- Grip for pulling a plug-in drive module out of the rear of a rack unit by hand.
- Datum: midway between the two fixing holes, on the outer face of the module's 1 mm steel plate.
- Fixing holes: 4.5 mm, 62 mm apart on a level line. M4 x 8 button-head screws come from inside the plate.
- Above: a connector housing, underside 5.5 mm over the hole line, stands 13 mm out from the plate. The connectors in it stand 15 mm out.
- Below: the unit's underside is 8.5 mm under the hole line.
- The grip may reach 120 mm out from the plate.
- Load: 100 N straight out, at the middle of the grip.
- Indoor air, bare hands.
- 3,000 a year.

With only 5.5 mm above the hole line, the grip has to be slim. A flat bar, deeper along the pull, would be slimmest for its strength, but a round rod is easier to bend and has no edges to press on the fingers. I take 8 mm aluminium 6063, which leaves 1.5 mm under the housing.

As a beam on two supports, which is the worst assumption, 100 N gives 100 x 62 / 4 = 1,550 N mm. Over a section modulus of 50 mm³ that is 31 MPa, a small part of the strength of aged 6063.

The bar's centre is 34 mm out, so 30 mm stays free behind it, and 15 mm beyond the connectors for fingers that come from above.

The bends have an inside radius of 8 mm, one rod diameter. The rod is bent soft and aged to T6 afterwards, so it does not crack. That leaves 22 mm of straight leg for an M4 thread 9 mm deep, and the screws reach 7 mm into it. Anodising gives a clean surface for the hand.

The model, in CadQuery:

```python
"""Handle."""

import cadquery as cq

HANDLE_W = 62
HANDLE_OUT = 34
HANDLE_D = 8


def turned(profile):
    """A round body from its (radius, y) outline."""
    return cq.Workplane("XY").polyline(profile).close().revolve(360, (0, 0, 0), (0, 1, 0))


def tapped(d, core, depth):
    """The outline of a blind tapped hole, from its mouth to the drill's point."""
    return [(d / 2, 0), (d / 2, depth), (core / 2, depth), (core / 2, depth + 2), (0, drilled_to(core, depth))]


def drilled_to(core, depth):
    return depth + 2 + 0.3 * core


HANDLE_R, HANDLE_TAP = 12, 9

path = (
    cq.Workplane("XY")
    .moveTo(-HANDLE_W / 2, 0)
    .lineTo(-HANDLE_W / 2, HANDLE_OUT - HANDLE_R)
    .tangentArcPoint((HANDLE_R, HANDLE_R))
    .lineTo(HANDLE_W / 2 - HANDLE_R, HANDLE_OUT)
    .tangentArcPoint((HANDLE_R, -HANDLE_R))
    .lineTo(HANDLE_W / 2, 0)
)
handle = cq.Workplane("XZ").center(-HANDLE_W / 2, 0).circle(HANDLE_D / 2).sweep(path)

hole = turned([(0, 0), *tapped(4, 3.3, HANDLE_TAP)])
for s in (-1, 1):
    handle = handle.cut(hole.translate((s * HANDLE_W / 2, 0, 0)))

result = handle
```
